A check valve has to sit firmly on the round barrel of a hydraulic cylinder. Your part is the seat that takes its screws; the oil goes through a separate boss.

Datum: the barrel's crown, at the end of the valve nearest the cylinder's base.
- Barrel: 95 mm outside diameter.
- Valve: flat base 88 × 70 mm, 12 mm above the crown. It is 34 mm thick, with four holes for M6 at 9 and 79 mm along and 27 mm to each side.
- Oil boss: 24 mm round, centred 14 mm along on the crown. It is welded to the barrel all round, and the welder must reach that seam.

At 220 bar the oil lifts the valve with 5 kN over the boss. Rain and stones. 150 a year.

The pad stays dry, so its welds only hold the valve down. It is an 88 × 70 mm block of S355 bar, hollowed to 47.7 mm radius to sit on the barrel. Its sides reach 13 mm below the crown, where a weld can run along them.

A notch 38 mm wide, open at the end, leaves 7 mm round the oil boss for its bead. It still leaves 5 mm of metal beside the nearest screw threads. A welding torch doesn't fit into those 7 mm, so the boss is welded all round first, and the pad is then lowered over it.

Those two screws take most of the 5 kN, about 2.3 kN each, or 115 N/mm² in M6. The threads are 13 mm deep. They fit because the barrel curves away under them, and the pad is over 18 mm thick there against 12 at the crown.

The top is faced, drilled and tapped after welding, so that distortion doesn't tilt the valve.

The part in CadQuery (millimetres):

```python
"""Valve pad. Takes the valve's screws and stays dry: its notch stands clear of the port boss."""

from math import radians, tan
import cadquery as cq

FIT_UP = 0.2  # gap between cut or machined pieces that are welded
BARREL_D = 95
VALVE_L = 88
VALVE_W = 70
VALVE_SCREWS = (70, 54)
VALVE_SCREW_D = 6
PAD_CORE = 5
PAD_TAPPED = 13
PAD_DRILLED = 14.5
PAD_H = 12
PAD_SKIRT = 13
PAD_PORT = 14
PAD_NOTCH = 38
SADDLE_R = BARREL_D / 2 + FIT_UP


def saddle_block(length, width, height, skirt):
    """A block that sits on the barrel: z = 0 on the barrel's crown, x along it."""
    barrel = cq.Workplane("YZ").center(0, -BARREL_D / 2).circle(SADDLE_R).extrude(length)
    return (
        cq.Workplane("YZ")
        .center(0, (height - skirt) / 2)
        .rect(width, height + skirt)
        .extrude(length)
        .cut(barrel)
    )


VALVE_HOLES = [(VALVE_L / 2 + sx * VALVE_SCREWS[0] / 2, sy * VALVE_SCREWS[1] / 2) for sx in (1, -1) for sy in (1, -1)]

notch = (
    cq.Workplane("XY")
    .slot2D(2 * PAD_PORT + PAD_NOTCH, PAD_NOTCH)
    .extrude(PAD_H + PAD_SKIRT, both=True)
)
drill_point = cq.Solid.makeCone(
    PAD_CORE / 2,
    0,
    PAD_CORE / 2 * tan(radians(20)),
    pnt=cq.Vector(0, 0, -PAD_DRILLED),
    dir=cq.Vector(0, 0, -1),
)

pad = (
    saddle_block(VALVE_L, VALVE_W, PAD_H, PAD_SKIRT)
    .cut(notch)
    .copyWorkplane(cq.Workplane("XY", origin=(0, 0, PAD_H)))
    .pushPoints(VALVE_HOLES)
    .cboreHole(PAD_CORE, VALVE_SCREW_D, PAD_TAPPED, PAD_DRILLED)
)
for x, y in VALVE_HOLES:
    pad = pad.cut(cq.Workplane(obj=drill_point.translate(cq.Vector(x, y, PAD_H))))

result = pad
```
